Design the top floor of a classroom robot car, which carries its boards, switch and two batteries. Datum: over the axle's middle, x rearward, y to the right, in mm.

- It rests 24 mm above the floor below. M3 screws from above at (-113, 0) and (16.5, ±42); plain supports at (-80, 0) and (-7.5, ±16).
- Steel tenons from the motor clamps, 10 mm long in x, 1.2 thick and 1.8 high, rise at x 8 between y 28.8 and 30 on both sides. Each pushes inboard with 36 N. Batteries lie over them.
- Snap-in switch at (8.5, 0): opening 13 in x by 19.4 in y, panel 2 thick.
- The boards cover x -104.7 to -51.4 and -43.5 to -4.5 along the middle. Three 1.3 mm supply leads rise between them, and two motor leads at (-52, ±26.5).
- A sensor plate leans on the front edge, x -123.
- Wheel faces at y ±54.3.
- A hand presses with 50 N.
- 3,000 a year, dry rooms, no tooling budget.

The switch sets the panel at 2 mm, so I laser-cut the deck from 2 mm MDF. All its openings then cost only cutting time.

Each tenon gets a mortise 10.4 x 2 mm. It leaves 0.2 mm on the inboard side, where the tenon comes to bear, and 0.6 mm outboard to ease assembly. The 36 N on 10 x 1.8 mm is 2 MPa. The tenon ends 0.2 mm below the surface, so the batteries lie flat.

Only three screw holes go through, all clear of the boards. The plain supports get none; they pass about half of the hand's 50 N to the floor below.

The supply leads pass a slot 11 x 4 mm, set crosswise in the 8 mm between the boards. Each pair of motor leads has a 5.5 mm hole.

The outline is 144 x 103 mm with a chamfered nose, a step in each side and a small slot either side near the front.

The model, in build123d:

```python
"""Upper deck."""

from build123d import *

DECK_T = 2
NOSE_X, TAIL_X, STEP_X = -123, 21, -61.5
NOSE_HALF, FRONT_HALF, REAR_HALF = 26.5, 48, 51.5
UPPER_SHOULDER_X = -98.5
SLOT_X, SLOT_Y, SLOT_L, SLOT_W = -96, 34, 11.5, 3.2
LEAD_HOLE_X, LEAD_HOLE_Y, LEAD_HOLE_D = -52, 26.5, 5.5
FEED_X, FEED_L, FEED_W = -47.5, 11, 4  # slot for the supply leads
M3_CUT = 3.4
NOSE_POST = (-113, 0)
TAIL_STANDOFFS = [(16.5, -42), (16.5, 42)]  # their upper screws lie free once the batteries are lifted
DECK_SCREWS = [NOSE_POST, *TAIL_STANDOFFS]
BOX_T = 18
BOX_FACE_Y = 48
BOX_IN_Y = BOX_FACE_Y - BOX_T
BOLT_X = 8
CLAMP_T = 1.2
TENON_W = 10
TENON_PLAY = 0.2
MORTISE_W = DECK_T
MORTISE_Y = BOX_IN_Y - CLAMP_T - TENON_PLAY + MORTISE_W / 2  # the tenon bears on its inboard side
SWITCH_X = 8.5
SWITCH_CUT_L, SWITCH_CUT_W = 19.4, 13  # 19.2 x 13, and 0.2 longer in a 2 mm panel


def deck_outline(shoulder_x):
    """Chamfered nose, a rounded step in each side, and a slot on either side."""
    step = REAR_HALF - FRONT_HALF
    with BuildSketch() as outline:
        with BuildLine():
            Polyline((NOSE_X, 0), (NOSE_X, NOSE_HALF), (shoulder_x, FRONT_HALF), (STEP_X - step, FRONT_HALF))
            RadiusArc((STEP_X - step, FRONT_HALF), (STEP_X, REAR_HALF), -step)
            Polyline((STEP_X, REAR_HALF), (TAIL_X, REAR_HALF), (TAIL_X, 0))
            mirror(about=Plane.XZ)
        make_face()
        with Locations((SLOT_X, SLOT_Y), (SLOT_X, -SLOT_Y)):
            SlotOverall(SLOT_L, SLOT_W, mode=Mode.SUBTRACT)
    return outline.sketch


with BuildPart() as deck:
    extrude(deck_outline(UPPER_SHOULDER_X), DECK_T, dir=(0, 0, 1))
    with Locations(*DECK_SCREWS):
        Hole(M3_CUT / 2)
    with Locations((LEAD_HOLE_X, LEAD_HOLE_Y), (LEAD_HOLE_X, -LEAD_HOLE_Y)):
        Hole(LEAD_HOLE_D / 2)
    with BuildSketch():
        with Locations((FEED_X, 0)):
            SlotOverall(FEED_L, FEED_W, rotation=90)
        with Locations((SWITCH_X, 0)):
            Rectangle(SWITCH_CUT_W, SWITCH_CUT_L)
        with Locations((BOLT_X, MORTISE_Y), (BOLT_X, -MORTISE_Y)):  # for the clamps' tenons
            Rectangle(TENON_W + 2 * TENON_PLAY, MORTISE_W)
    extrude(amount=DECK_T, mode=Mode.SUBTRACT)

result = deck.part
```
